This part stores the energy of a hand-wound toy.

- It works between a hub of 6.4 mm diameter and a barrel of 19.2 mm inside diameter. The barrel is 3.4 mm deep.
- The hub has a slot 1.2 mm wide, with its floor 1.8 mm from the axis.
- The barrel's wall is 1.4 mm thick and has three open notches, 1.4 mm wide, with rounded edges.
- About four turns of the hub wind it fully. The torque is then about 25 mN·m.
- If the child winds on, the outer end must leave its notch and catch in the next one, without breaking anything.
- It runs in a little grease, and is wound some thousands of times at most.
- 500,000 a year.

Depth settles the width first: strip 3 mm wide leaves 0.4 mm in the barrel. At 0.2 mm thick and about 425 mm long, its rate is 200,000 × 0.002 × 2π / 425 = 5.9 mN·m a turn, so four turns and a little preload give 25 mN·m.

The same length gives the turns. Run down, it lies in 10.5 coils at 0.6 mm pitch; wound solid on the hub, it makes about 14.5. The difference is the four turns.

Nominal bending stress is 25 / 0.02 = 1,250 MPa, which calls for hard spring steel. The strip is bought to width and coiled on a bending machine. The program draws it as it lies run down in the barrel; coiled to that shape, it would have no preload. It must be coiled a quarter turn more open, which gives 0.25 × 5.9 = 1.5 mN·m. The outer end, which never wraps on the coil, is formed more open still, to hold the nose in its notch.

The inner end turns in as a short tab for the hub's slot. The outer end turns outward into a nose with a 0.9 mm bend. This round bend, against the notch's round edge, lets the coil draw the nose out past full wind. The slip torque depends on friction and must be set on samples.

The part in build123d (millimetres):

```python
"""Mainspring, as it lies run down in the barrel, not as coiled. From the tab in the hub, through the coils, to the nose in the barrel wall."""

from build123d import *

STRIP_W, STRIP_T, COILS, COIL_PITCH, TAB_R = 3, 0.2, 10, 0.6, 0.9
SPRING_HUB_R = 3.2
INNER_TAB = 0.5
OUTER_TAB = 0.5
FIRST_COIL_R = SPRING_HUB_R + STRIP_T


def spring_path():
    """Half turns about two centres, clockwise from the hub outward: each one's centre and radius."""
    step = COIL_PITCH / 2
    return [((0, -step * (k % 2)), FIRST_COIL_R + k * step) for k in range(2 * COILS + 1)]


turns = spring_path()
last = turns[-1][1]
nose = last + TAB_R
with BuildPart() as spring:
    with BuildSketch():
        with BuildLine():
            for side in (-STRIP_T / 2, STRIP_T / 2):
                Line((TAB_R + side, TAB_R - FIRST_COIL_R + INNER_TAB), (TAB_R + side, TAB_R - FIRST_COIL_R))
                CenterArc((0, TAB_R - FIRST_COIL_R), TAB_R + side, 0, -90)
                for k, (centre, r) in enumerate(turns):
                    CenterArc(centre, r + side, -90 - 180 * k, -180)
                CenterArc((0, nose), TAB_R - side, -90, 90)
                Line((TAB_R - side, nose), (TAB_R - side, nose + OUTER_TAB))
            Line(*[(TAB_R + side, TAB_R - FIRST_COIL_R + INNER_TAB) for side in (-STRIP_T / 2, STRIP_T / 2)])
            Line(*[(TAB_R + side, nose + OUTER_TAB) for side in (-STRIP_T / 2, STRIP_T / 2)])
        make_face()
    extrude(amount=STRIP_W / 2, both=True)

result = spring.part
```
